We need the last housing of a palletizing arm's wrist: it bends about Y and holds the drive that turns the tool about Z. Both axes cross at the origin.

The bend joint's flange meets it at y = 68.5, with a 65 mm pilot 3 mm long and two 4 mm dowels 9 mm proud, at (x, z) = (27.8, -24.4) and (-35.0, 11.9). A split clamp pulls on a 90 mm rim, 3.5 mm thick; its 2.5 mm lip reaches in to 85.4 mm. In front of its pilot the flange carries a 60 mm circuit board, which with its plug reaches 11 mm in from y = 68.5. A 5 mm cable comes through the flange's middle and must get past the tool drive to the cap's side of that drive's board.

The tool drive enters at z = 74. It is 110 mm across for 33 mm, up to a shoulder with a 4 mm pin 74° from +X toward -Y, on a 101 mm circle. Twelve M4 screws share that circle, the first 15° from the pin, and need threads 10.5 mm deep. Behind the shoulder the drive is 90 mm across as far as 64 mm from the mouth, then 82 mm at most. It ends 179 mm from the mouth; its 71 mm circuit board lies level with the cap's face at z = -72. The cap is 104 mm across, centred at y = -5, with four M3 screws on a 94 mm circle, 45° off X and Y.

Each axis gives 87 Nm, 204 Nm at peak. Yearly need: 300.

The drive is longer than a compact wrist, so I let it run out through the cap's face and keep the barrel to 146 mm. The cored opening there is 84 mm. The board sits 5 mm off its centre and still clears by 1.5 mm; on the other side 11.5 mm is left for the cable.

The critical spot is where the two joints meet. One M4 thread lies almost exactly toward +Y, with its outside 52.5 mm from the tool axis. The pilot's bore comes from that side, so it stops 14 mm deep, at y = 54.5, and leaves 2 mm of metal. A bore 2 mm deeper would touch the thread.

Sand casting in A356 round one core gives 5 mm walls and the blended branch without costly tooling. All three openings are then milled. At the drive's mouth the 120 mm skin leaves 5 mm round the bore. The clamp gets its 90 mm rim with an 84 mm groove behind it, and the dowels get 4.1 mm holes.

The part in CadQuery (millimetres):

```python
"""Wrist housing."""

import math

import cadquery as cq

J5_FACE = 75
J6_FACE = 74
GAP = 1  # between a housing and the joint ring that turns on it
LIGHT_SPLIT = 6.5
WRIST_BARREL = [(-5, -72, 52, 52, 0), (-5, -35, 59, 60, 0), (-4, 5, 63, 65, 0), (-2, 45, 62, 63, 0), (0, J6_FACE, 60, 60, 0)]
WRIST_BRANCH = [(5, 0, 44, 50, 90), (35, 0, 54, 58, 90), (60, 0, 64, 65, 90), (J5_FACE - LIGHT_SPLIT, 0, 66, 66, 90)]
LIGHT_WALL = 5
WRIST_PILOT_BORE = 7.5  # how far a link's bore goes on past its clamp; the wrist's stops short of the tool drive's screws
STOCK, CORE_PRINT = 2.5, 35  # on machined faces of castings; how far a core stands out
PITCH = {3: 0.5, 4: 0.7}
LEAD_IN = 0.5
BLEND = 6

# The small joint drive. Z runs from the housing's front face toward its cap
FLANGE_R = 45  # the rims that the clamp draws together
NECK_R = 42  # behind those rims
PILOT_R = 32.5  # flange in link
LIP = (LIGHT_SPLIT - GAP - 0.5) / 2
LINK_RIM = LIP + 1
INNER_BOLT_R = 37  # flange and sensor to the inner race
OUTER_BOLT_R, OUTER_BOLT_LENGTH, OUTER_COUNT = 50.5, 30, 12  # outer race and carrier to the housing
RACE_Z, RACE_R, RACE_W = 12, 55, 16
LEDGE_Z = RACE_Z + RACE_W + 5
LEDGE_R = 42.5 + 2.5 + 0.5
SOCKET_ANGLE = -34

DOWEL_D = 4
DOWEL_OUT = 4.5
DOWEL_ROOM = 0.1  # in a casting that is lowered over dowels which stand in another piece
LINK_DOWELS, LINK_DOWEL_Z = (11.25, 168.75), -15.5  # not opposite, so a link goes on one way only


def polar(r, angle):
    return r * math.cos(math.radians(angle)), r * math.sin(math.radians(angle))


def spaced(count, start=0):
    return [start + 360 * k / count for k in range(count)]


def turn(profile, at):
    """A solid turned about the Z of its place, from corners (r, z)."""
    return cq.Workplane("XZ").polyline(profile).close().revolve(360, (0, 0), (0, 1)).val().moved(at)


def stepped(top, steps):
    """The half section of a stepped bore; each step is a radius and the depth it reaches."""
    outline = [(0, top)]
    for r, depth in steps:
        outline += [(r, top), (r, depth)]
        top = depth
    return [*outline, (0, top)]


def tapped(m, depth):
    return [(m / 2, depth), (round(m - PITCH[m], 1) / 2, depth + 2 * PITCH[m])]


def reamed(d, depth):
    return [(d / 2, depth), (d / 2 - 0.1, depth + 0.6)]


def drill(piece, at, r, angles, z, steps):
    """Like holes on a bolt circle, with their mouths at depth z in an opening."""
    outline = stepped(-0.5, steps)
    tools = [turn(outline, at * cq.Location((*polar(r, a), z))) for a in angles]
    return piece.cut(cq.Workplane().newObject(tools), clean=False)


def row_plane(row):
    y, z, _, _, lean = row
    return cq.Plane(origin=(0, y, z), xDir=(1, 0, 0), normal=(0, math.sin(math.radians(lean)), math.cos(math.radians(lean))))


def even(rows):
    """Rows at even steps, on curves that pass through the given ones and never overshoot them."""
    steps = [math.dist(a[:3], b[:3]) for a, b in zip(rows, rows[1:])]
    rates = [[(v - u) / h for u, v in zip(a, b)] for a, b, h in zip(rows, rows[1:], steps)]
    slopes = [rates[0], *([2 * p * q / (p + q) if p * q > 0 else 0 for p, q in zip(a, b)] for a, b in zip(rates, rates[1:])), rates[-1]]
    out, count = [], 2 * len(rows)
    for i in range(count - 1):
        s, k = i * sum(steps) / (count - 1), 0
        while s > steps[k]:
            s, k = s - steps[k], k + 1
        t, h = s / steps[k], steps[k]
        out.append([(1 + 2 * t) * (1 - t) ** 2 * a + t * (1 - t) ** 2 * h * p + t * t * (3 - 2 * t) * b + t * t * (t - 1) * h * q
                    for a, b, p, q in zip(rows[k], rows[k + 1], slopes[k], slopes[k + 1])])
    return [*out, rows[-1]]


def loft(rows, wall=0, seam=1):
    """A skin through ovals, or with a wall the room inside it; seam is the side on which each oval starts."""
    wires = []
    for row in even(rows):
        plane = row_plane(row)
        turns = [math.radians(30 * k) for k in range(12)]
        points = [plane.toWorldCoords((-seam * (row[3] - wall) * math.sin(t), seam * (row[2] - wall) * math.cos(t))) for t in turns]
        wires.append(cq.Wire.assembleEdges([cq.Edge.makeSpline(points, periodic=True, parameters=list(range(13)))]))
    return cq.Workplane(obj=cq.Solid.makeLoft(wires))


class Opening:
    """A machined end of a casting; its Z points into the casting."""

    def __init__(self, at, outer_r, bores, neck):
        self.at = at
        self.outer_r = outer_r
        self.bores = bores  # machined steps: radius, depth
        self.neck = neck  # the cored way behind them: radius, depth


def end_of(rows, last, angle=0):
    at = cq.Location(row_plane(rows[-1 if last else 0]))
    if last:
        at = at * cq.Location((0, 0, 0), (1, 0, 0), 180)
    return at * cq.Location((0, 0, 0), (0, 0, 1), angle)


# Module seat
grip = OUTER_BOLT_LENGTH - (LEDGE_Z - RACE_Z - LEAD_IN)
module_screws = tapped(4, grip + 1.5 * PITCH[4])
seat_depth = LEDGE_Z + round(module_screws[-1][1])
WRIST_SEAT = Opening(end_of(WRIST_BARREL, True, 40 - SOCKET_ANGLE), WRIST_BARREL[-1][2],
                     [(RACE_R, LEDGE_Z), (LEDGE_R, seat_depth + 4)], (LEDGE_R - STOCK, seat_depth))

# Cap rim
CAP_SCREW_R = WRIST_BARREL[0][2] - 5
WRIST_RIM = Opening(end_of(WRIST_BARREL, False), WRIST_BARREL[0][2], [], (CAP_SCREW_R - 5, 9))

# Takes the pilot and dowels of a module's output flange, and has a rim for the clamp that draws the two together
groove_w = LIP + 0.5
rebate_depth = LINK_RIM + groove_w
WRIST_SOCKET = Opening(end_of(WRIST_BRANCH, True, -30), WRIST_BRANCH[-1][2],
                       [(PILOT_R, rebate_depth + WRIST_PILOT_BORE)], (PILOT_R - 3, rebate_depth + WRIST_PILOT_BORE - 4))

BARREL_ENDS = [WRIST_SEAT, WRIST_RIM]


def skin():
    """A barrel and a branch that blend into each other."""
    body = loft(WRIST_BARREL, seam=-1).union(loft(WRIST_BRANCH, seam=1))
    barrel, branch = body.faces("not %PLANE").vals()
    shared = [edge for edge in barrel.Edges() if any(edge.isSame(other) for other in branch.Edges())]
    return body.newObject(shared).fillet(BLEND)


def thicken_wall(opening):
    """Takes from the room what leaves a full flange at the opening, tapering into the wall."""
    r, depth = opening.neck
    wide = opening.outer_r + 30
    return turn([(0, -5), (wide, -5), (wide, depth + 0.6 * (wide - r)), (r - 5, depth - 3), (0, depth - 3)], opening.at)


def core_way(opening):
    """The cored way through an opening, with stock on its bores and a print outside."""
    steps = [(r - STOCK, depth - STOCK) for r, depth in opening.bores[:1]] + [(opening.neck[0], opening.neck[1] + 3)]
    return turn(stepped(-CORE_PRINT, steps), opening.at)


def room():
    branch = loft(WRIST_BRANCH, LIGHT_WALL, 1).cut(thicken_wall(WRIST_SOCKET))
    for end in BARREL_ENDS:
        kept_r = end.bores[0][0] + LIGHT_WALL if end.bores else end.outer_r + 20
        branch = branch.cut(turn(stepped(-5, [(kept_r, end.neck[1] + 5)]), end.at))
    core = loft(WRIST_BARREL, LIGHT_WALL, -1)
    for end in BARREL_ENDS:
        core = core.cut(thicken_wall(end))
    core = core.union(branch)
    for end in (*BARREL_ENDS, WRIST_SOCKET):
        core = core.union(core_way(end))
    return core


piece = skin().cut(room())

# Bores and rebates first, then the holes. The skin's edge round each bore is broken on the mill by 0.4 mm, and drawn sharp
for opening in (WRIST_SEAT, WRIST_SOCKET):
    mouth = [(0, -1), (opening.bores[0][0] + LEAD_IN + 1, -1)]
    piece = piece.cut(turn([*mouth, *stepped(LEAD_IN, opening.bores)[1:]], opening.at), clean=False)

rebate_r = WRIST_SOCKET.outer_r + 6
rebate = [(rebate_r, -1), (FLANGE_R, -1), (FLANGE_R, rebate_depth - groove_w), (NECK_R, rebate_depth - groove_w),
          (NECK_R, rebate_depth), (rebate_r, rebate_depth)]
piece = piece.cut(turn(rebate, WRIST_SOCKET.at), clean=False)

# module screws and dowel
piece = drill(piece, WRIST_SEAT.at, OUTER_BOLT_R, spaced(OUTER_COUNT, 180 / OUTER_COUNT), LEDGE_Z, module_screws)
piece = drill(piece, WRIST_SEAT.at, OUTER_BOLT_R, [0], LEDGE_Z, reamed(DOWEL_D + DOWEL_ROOM, DOWEL_OUT + 1))

# cap screws
piece = drill(piece, WRIST_RIM.at, CAP_SCREW_R, spaced(4, 45), 0, tapped(3, 8))

# link dowels
piece = drill(piece, WRIST_SOCKET.at, INNER_BOLT_R, [-a for a in LINK_DOWELS], 0,
              reamed(DOWEL_D + DOWEL_ROOM, 1 - LINK_DOWEL_Z - LIGHT_SPLIT))

result = piece
```
